End wall of a square inlet frame on a ceiling fan unit, on the side where the high-voltage cable enters. Datum: middle of the wall's lower edge on its outer face; x along the wall, y outward, z up.

- The frame is 435 wide outside. Two side walls, 60 high, butt against this wall's inner face and are welded to it. Their top rims turn inward and fill the corners from x ±200.5 outward.
- The housing's top has M4 threads at x ±200, y 9, reached by a driver from above.
- A cable gland with an M12 x 1.5 shank and a 19 boot enters at x −186, z 30, with a locknut 18 across flats inside.
- A prefilter, 430 square and 21 thick, lies on the frame's top at z 60. It slides in from the far end and must stop at this wall.
- Alcohol wiping; indoor air.
- Quantity: 1,500 a year.

This wall fixes the frame to the housing, lets the cable in and stops the prefilter. One piece of 304 stainless, 0.91 mm thick, does all three.

A foot folded outward by 16 mm carries the two 4.5 mm screw holes. The nearer screw lies 14 mm to the side of the gland's centre, so a driver passes the boot, which has a radius of 9.5 mm. The gland's hole is 12.2 mm.

The top folds inward by 17 mm as a seat for the prefilter. This rim is 400.5 mm long and ends 0.25 mm short of the side walls' rims. Beyond its ends the wall stays upright, and there two ears, 15 mm wide, rise 8 mm above the seat. The prefilter's edge meets 12.5 mm of each ear, and its upper side stays free.

The blank is laser-cut with ears and holes in one go, brushed, then folded at rim and foot.

The part in CadQuery (millimetres):

```python
"""Frame cable end."""

import cadquery as cq

THIN = 0.91
M4_CLEAR = 4.5
GLAND_HOLE = 12.2
SEAM = 0.25  # between flanges that meet
FRAME = 435
FRAME_H = 60
FRAME_RIM = 17
FRAME_FOOT = 16
FRAME_SCREW_X, FRAME_SCREW_OUT = 200, 9  # a driver passes the cable boot
STOP_W, STOP_H = 15, 8  # two ears on this wall stop the prefilter
ENTRY_X = -186
ENTRY_Z = 30
FOOT_SCREWS = [(side * FRAME_SCREW_X, FRAME_SCREW_OUT) for side in (-1, 1)]


def bend(sheet, inside, outside):
    """Round a square bend along X; inside and outside are the (y, z) of its corners."""
    for corner, radius in ((inside, THIN), (outside, 2 * THIN)):
        sheet = sheet.edges("|X").edges(cq.selectors.NearestToPointSelector((0, *corner))).fillet(radius)
    return sheet


def make_frame_end():
    wall_top = FRAME_H - 2 * THIN - SEAM
    foot = (
        cq.Workplane("YZ")
        .polyline([(FRAME_FOOT, THIN), (0, THIN), (0, wall_top), (-THIN, wall_top), (-THIN, 0), (FRAME_FOOT, 0)])
        .close()
        .extrude(FRAME / 2, both=True)
    )
    foot = bend(foot, inside=(0, THIN), outside=(-THIN, 0))

    rim_under = FRAME_H - THIN
    rim = (
        cq.Workplane("YZ")
        .polyline([
            (0, FRAME_H / 2),
            (0, FRAME_H),
            (-FRAME_RIM, FRAME_H),
            (-FRAME_RIM, rim_under),
            (-THIN, rim_under),
            (-THIN, FRAME_H / 2),
        ])
        .close()
        .extrude(FRAME / 2 - FRAME_RIM - SEAM, both=True)
    )
    rim = bend(rim, inside=(-THIN, rim_under), outside=(0, FRAME_H))

    screws = cq.Workplane("XY").pushPoints(FOOT_SCREWS).circle(M4_CLEAR / 2).extrude(2 * THIN, both=True)
    return foot.union(rim).cut(screws)


ears = (
    cq.Workplane("XZ", origin=(0, 0, FRAME_H))
    .rarray(FRAME - STOP_W, 1, 2, 1)
    .rect(STOP_W, 2 * STOP_H)
    .extrude(THIN)
    .edges("|Y")
    .fillet(STOP_H / 4)
)
entry = (
    cq.Workplane("XZ")
    .center(ENTRY_X, ENTRY_Z)
    .circle(GLAND_HOLE / 2)
    .extrude(2 * THIN, both=True)
)

result = make_frame_end().union(ears).cut(entry)
```
